- Fills the gap between the thigh of an exoskeleton and the arm of its knee, over the rim of a turning housing.
- The two faces to be joined are parallel and 12 mm apart.
- Datum: a row of four M5 screws that pass through, at ±9 and ±26 mm from the middle.
- Thigh side: a block 78 mm wide, from 14 mm below the row to 8 mm above it.
- Arm side: a foot 78 mm wide, from 13 mm below the row to 8 mm above it.
- The housing's rim turns 16.5 mm below the row and must not be touched.
- It is clamped, and passes up to 76 N m between the two faces, in their plane.
- Four a year.

Four loose sleeves would fill the gap too, but then the screws would bend under 76 N m. A solid bar gives friction over the whole joint and keeps the two faces parallel.

It is 12 mm thick, 78 mm wide and 21 mm high, so it covers the arm's foot completely. Its lower edge lies 13 mm under the screws, which leaves 3.5 mm to the turning rim.

The bar sees only clamping pressure and shear over a large area, so 6061 is enough. I mill it, because its two faces decide how square the thigh stands to the knee. The four holes are plain 5.5 mm clearance holes, as the threads are in the arm. The corners are rounded to 3 mm.

CAD program (OpenSCAD, mm):

```openscad
/* Packer. Bridges the turning housing's rim, between the thigh's block and the knee arm.
The origin lies midway along the bar, 14 mm below the row of screws, on the face toward the thigh's block; y points up the thigh, z toward the arm. */

$fn = 96;
eps = 0.01;

CLEARANCE = 5.5;
PLATE_T = 8;
ARM_Z = 4;
TUBE_X = 26;
BLOCK_L = 78;
BLOCK_H = 22;
BLOCK_SCREW_Y = 14;
BLOCK_SCREWS = [-TUBE_X, -9, 9, TUBE_X];

module rounded_rectangle(size, r) {
    offset(r = r)
        translate([r, r])
            square([size.x - 2 * r, size.y - 2 * r]);
}

// Clearance holes for a screw
module packer_holes() {
    for (x = BLOCK_SCREWS)
        translate([x, BLOCK_SCREW_Y, -eps])
            cylinder(d = CLEARANCE, h = PLATE_T + ARM_Z + 2 * eps);
}

module packer() {
    difference() {
        linear_extrude(PLATE_T + ARM_Z)
            translate([-BLOCK_L / 2, 1])
                rounded_rectangle([BLOCK_L, BLOCK_H - 1], 3);
        packer_holes();
    }
}

packer();
```
